On top of each sprung wheel block in an indoor robot, a coil spring needs a seat that keeps it centred. The block's top is a flat 40 x 70 mm with one M3 thread on the spring's axis. The spring is 31 mm outside, of 2.8 mm wire, and 48 mm long as fitted; its upper end bears on a plate 50 mm above the block. Inside it hangs a 20 mm rubber buffer whose face is 20 mm above the block, and the block must be stopped after rising 13 mm. The spring presses with 86 N at rest and 142 N at full rise, many times a day; 400 seats a year.

The heights follow from the stack. A 50 mm space less a 48 mm spring leaves a 2 mm rim under the coil, and a 20 mm gap less 13 mm of travel puts the top at 7 mm. So one part both seats the spring and meets the buffer.

The spring is 31 − 2 x 2.8 = 25.4 mm inside. A 24.5 mm peg centres it with 0.9 mm of play, and a 1 mm chamfer leads the coil on. The rim is 32 mm across, so the whole wire rests on it.

A countersunk M3 screw holds the seat down. Its head lies in a 6.8 mm sink, which leaves a flat ring for the rubber to land on.

I choose acetal because the coil's end shifts a little at every stroke, and acetal slides against steel without grease or noise. Everything is round about one axis, so it is turned from bar.

CAD program (FreeCAD, mm):

```python
"""Spring seat."""

import FreeCAD as App
import Part
from FreeCAD import Vector

CLEARANCE = {2.2: 2.6, 3: 3.4, 4: 4.5, 5: 5.5, 6: 6.6, 8: 9}
SEAT_D = 32
SEAT_T = 2
SEAT_PEG_D = 24.5
SEAT_HIGH = 7
SEAT_SINK_D = 6.8

points = [
    Vector(CLEARANCE[3] / 2, 0, 0),
    Vector(SEAT_D / 2, 0, 0),
    Vector(SEAT_D / 2, 0, SEAT_T),
    Vector(SEAT_PEG_D / 2, 0, SEAT_T),
    Vector(SEAT_PEG_D / 2, 0, SEAT_HIGH - 1),
    Vector(SEAT_PEG_D / 2 - 1, 0, SEAT_HIGH),
    Vector(SEAT_SINK_D / 2, 0, SEAT_HIGH),
    Vector(CLEARANCE[3] / 2, 0, SEAT_HIGH - (SEAT_SINK_D - CLEARANCE[3]) / 2),
]
profile = Part.Face(Part.makePolygon(points + [points[0]]))
seat = profile.revolve(Vector(0, 0, 0), Vector(0, 0, 1), 360)

result = seat
Part.show(result)
```
